Parts at 4 kV stand on a metal shelf inside a disinfection robot. A technician working nearby must see them but be unable to touch them. Design the cover. Datum: the middle of the shelf's front edge, on its top face; y to the rear.

- Live units reach 90 mm high and fill x = -84 to 101, y = 6 to 188.
- Fixing: M5 threads in four pillars 100 mm high, at (±95, 15), (95, 183) and (-95, 80).
- Room: posts at x = ±112, an upright lip at y = 203.
- Leads of 3 to 6 mm leave on the left at y = 91, 115 and 165, centred 55, 48 and 36 mm high, and at the rear at x = 0, 48 and 86, centred 85, 58 and 52 mm high.
- It must lift off with the leads connected.
- No opening may admit a 12 mm finger.
- Quantity: 300 a year.

Seeing without touching calls for a clear insulator, and polycarbonate also survives a dropped tool. I cut it from 4 mm sheet and fold it hot into a hood with four walls, 216 mm wide and 194 mm deep.

The roof rests on the pillars, 10 mm above the tallest terminal. The walls hang 97 mm and stop 3 mm above the shelf, so the roof, not an edge, sits on its supports.

Each lead has a 10 mm slot that is open at the bottom. The hood can then be lifted straight off without unplugging anything, and a finger does not fit as long as the walls stay straight. That sets the sheet's thickness, for a 12 mm finger passes a 10 mm slot once one edge is pushed √(12² − 10²) = 6.6 mm behind the other. Between the left slots at y = 91 and 115 hangs a tongue 14 mm wide and about 52 mm long, and in 2 mm sheet 10 N near its foot would bend it in by 10 × 46³ / (3 × 2300 × 9.3) = 15 mm. The rear wall's pieces between the slots at x = 0 and 48 and at x = 48 and 86, 38 and 28 mm wide, would then bend by at least 10 × 52³ / (3 × 2300 × 25.3) = 8 mm and 10 × 46³ / (3 × 2300 × 18.7) = 7.5 mm. In 4 mm sheet every piece is eight times as stiff: the tongue bends by 1.9 mm, the 28 mm piece by 0.9 mm, and the 38 mm piece, even if its slots ran right up to the roof, by 10 × 91³ / (3 × 2300 × 203) = 5.4 mm. The other pieces are wider or shorter, or have a pillar close behind them. The rear wall's outer face lies at y = 194, which leaves 2 mm between the wall and the units and clears the pillar. Slot heights follow the leads, from 44 to 91 mm, so no wall is opened further than needed.

At the corners the folds are relieved so the walls do not collide. That leaves gaps of about 5 mm, also too small for a finger.

The part in FreeCAD (millimetres):

```python
"""Guard. A hood over the shelf's pulse circuit; z = 0 is its roof's underside, 100 above the shelf's top face, and the shelf's front edge is at y = -305. No slot or gap takes a finger, even with 10 N on a wall."""

import math

import FreeCAD as App
import Part
from FreeCAD import Vector

SHEET_T, SHEET_R = 4, 2.5  # in 2 mm sheet a finger could push the walls in beside the slots
SHELF_Z, SHELF_T = 440, 2
GUARD_PILLARS, GUARD_X, GUARD_Y, GUARD_DROP = [(-95, -290), (95, -290), (95, -122), (-95, -225)], 108, (-305, -111), 97
GUARD_SLOT, GUARD_SIDE_SLOTS, GUARD_BACK_SLOTS = 10, [(-214, 504), (-190, 500), (-140, 486)], [(0, 533), (48, 506), (86, 500)]  # place and top of each cable's slot; the tops are heights on a scale that has the shelf's top face at 442
LONG_PILLAR = 100
CLEAR = {3: 3.4, 4: 4.5, 5: 5.5, 6: 6.6, 8: 9}
XZ = App.Rotation(Vector(1, 0, 0), 90)
YZ = App.Rotation(Vector(1, 1, 1), 120)


def line(a, b):
    return Part.LineSegment(Vector(*a), Vector(*b)).toShape()


def arc(a, b, c):
    return Part.Arc(Vector(*a), Vector(*b), Vector(*c)).toShape()


def bent(low, high, top, r):
    """The edges of one side of a bent sheet: up at low, across at top and down at high."""
    k = r * (1 - math.sqrt(0.5))
    return [
        line((low, -GUARD_DROP), (low, top - r)),
        arc((low, top - r), (low + k, top - k), (low + r, top)),
        line((low + r, top), (high - r, top)),
        arc((high - r, top), (high - k, top - k), (high, top - r)),
        line((high, top - r), (high, -GUARD_DROP)),
    ]


def folded(low, high, t=SHEET_T, r=SHEET_R):
    """The section of bent sheet whose outer faces are at low and high."""
    outer = bent(low, high, t, r + t)
    inner = bent(low + t, high - t, 0, r)
    high_end = line((high, -GUARD_DROP), (high - t, -GUARD_DROP))
    low_end = line((low + t, -GUARD_DROP), (low, -GUARD_DROP))
    return Part.Face(Part.Wire(outer + [high_end] + inner[::-1] + [low_end]))


def slot(along, top):
    """The section of a cable's slot, open at the wall's lower edge."""
    r, low, high = GUARD_SLOT / 2, -LONG_PILLAR, top - floor - LONG_PILLAR
    return Part.Face(Part.Wire([
        line((along - r, low), (along - r, high - r)),
        arc((along - r, high - r), (along, high), (along + r, high - r)),
        line((along + r, high - r), (along + r, low)),
        line((along + r, low), (along - r, low)),
    ]))


def extruded(face, origin, rotation, way):
    face.Placement = App.Placement(origin, rotation)
    return face.extrude(way)


(front, back), relief = GUARD_Y, SHEET_T + SHEET_R + 1
floor = SHELF_Z + SHELF_T

sides = extruded(folded(-GUARD_X, GUARD_X), Vector(0, front + relief, 0), XZ, Vector(0, back - front - 2 * relief, 0))
ends = extruded(folded(front, back), Vector(relief - GUARD_X, 0, 0), YZ, Vector(2 * (GUARD_X - relief), 0, 0))
guard = sides.fuse(ends).removeSplitter()

cuts = [Part.makeCylinder(CLEAR[5] / 2, SHEET_T, Vector(x, y, 0)) for x, y in GUARD_PILLARS]
for along, top in GUARD_SIDE_SLOTS:
    cuts.append(extruded(slot(along, top), Vector(-GUARD_X, 0, 0), YZ, Vector(SHEET_T, 0, 0)))
for along, top in GUARD_BACK_SLOTS:
    cuts.append(extruded(slot(along, top), Vector(0, back, 0), XZ, Vector(0, -SHEET_T, 0)))
for tool in cuts:
    guard = guard.cut(tool)

result = guard.removeSplitter()
Part.show(result)
```
